A small indoor robot needs 4,000 tyres a year, to grip desks and vinyl floors. Each fits a plastic hub 7 mm wide, with a rim 27 mm across. A central rib on the rim, 28.6 mm across and 2 mm wide, has six equally spaced gaps, each 3 mm wide. The axle should run about 16 mm above the floor. The tyre carries 0.8 N in use and 45 N when a child leans beside it, and takes up to 50 N mm from the hub. It must go on by hand, without glue, and come off again as a spare.

Grip on smooth floors and a fit by stretch alone call for a soft rubber, so I press it in silicone. The bore is moulded at 26.3 mm, 0.7 under the rim: a stretch of 2.7 per cent in place, and 8.7 per cent as it passes over the rib, which hands can manage.

A groove inside takes the hub's rib and keeps the tyre from walking sideways. Six lugs across the groove fill the rib's gaps, so torque doesn't rest on friction: 50 N mm at 14 mm radius is 3.6 N, or 0.6 N a lug.

The outside is 32 mm as moulded and grows about 0.6 mm on the hub, which lifts the axle by 0.3 mm. The tread has 72 cross grooves, 0.55 wide and 0.35 mm deep. They run along the mould's pull, so a plain two-part mould with a plug forms them, and the tyre strips off the plug's bead. Shoulders are rounded to 1.2 mm.

CAD program (FreeCAD, mm):

```python
"""Tyre."""

import math

import FreeCAD as App
import Part
from FreeCAD import Vector

WHEEL_D, WHEEL_W = 32, 7
RIM_D = 27
RIB_D, RIB_W = 28.6, 2  # locates the tyre
KEYS, KEY_W = 6, 3  # gaps in the rib, which lugs of the tyre fill
LEAD_IN = 0.4
TYRE_STRETCH = 0.7  # on the diameter
TYRE_SHOULDER_R = 1.2
TREADS, TREAD_W, TREAD_DEPTH = 72, 0.55, 0.35


def polar_boxes(radius, count, length, width, height):
    """Boxes centred on a circle about Z, the first one half a step from +X."""
    box = Part.makeBox(length, width, height, Vector(radius - length / 2, -width / 2, -height / 2))
    return [box.rotated(Vector(0, 0, 0), Vector(0, 0, 1), (i + 0.5) * 360 / count) for i in range(count)]


# Bore and groove are as moulded, under the hub's size; the stretch adds 0.6 to the outside, which is left out
bore, groove = (RIM_D - TYRE_STRETCH) / 2, (RIB_D - TYRE_STRETCH) / 2
keys = polar_boxes(RIM_D / 2, KEYS, 2 * (RIB_D - RIM_D), KEY_W, 2 * RIB_W)

outside, top = WHEEL_D / 2, WHEEL_W / 2
shoulder_x, shoulder_z = outside - TYRE_SHOULDER_R, top - TYRE_SHOULDER_R
mid = TYRE_SHOULDER_R * math.sqrt(0.5)
p1 = Vector(shoulder_x, 0, -top)
p2 = Vector(outside, 0, -shoulder_z)
p3 = Vector(outside, 0, shoulder_z)
p4 = Vector(shoulder_x, 0, top)
p5 = Vector(bore + LEAD_IN, 0, top)
p6 = Vector(bore, 0, top - LEAD_IN)
p7 = Vector(bore, 0, -top + LEAD_IN)
p8 = Vector(bore + LEAD_IN, 0, -top)
section = Part.Wire([
    Part.Arc(p1, Vector(shoulder_x + mid, 0, -shoulder_z - mid), p2).toShape(),
    Part.LineSegment(p2, p3).toShape(),
    Part.Arc(p3, Vector(shoulder_x + mid, 0, shoulder_z + mid), p4).toShape(),
    Part.LineSegment(p4, p5).toShape(),
    Part.LineSegment(p5, p6).toShape(),
    Part.LineSegment(p6, p7).toShape(),
    Part.LineSegment(p7, p8).toShape(),
    Part.LineSegment(p8, p1).toShape(),
])
tyre = Part.Face(section).revolve(Vector(0, 0, 0), Vector(0, 0, 1), 360)
# The seam goes where there is both a key and a tread groove, so that it splits no face
tyre = tyre.rotated(Vector(0, 0, 0), Vector(0, 0, 1), 180 / KEYS + 180 / TREADS)

# Groove for the rib, interrupted by the keys
rib = Part.makeCylinder(groove, RIB_W, Vector(0, 0, -RIB_W / 2))
rib = rib.rotated(Vector(0, 0, 0), Vector(0, 0, 1), 180 / KEYS).cut(keys)
tyre = tyre.cut(rib)

tyre = tyre.cut(polar_boxes(WHEEL_D / 2, TREADS, 2 * TREAD_DEPTH, TREAD_W, WHEEL_W))

result = tyre
Part.show(result)
```
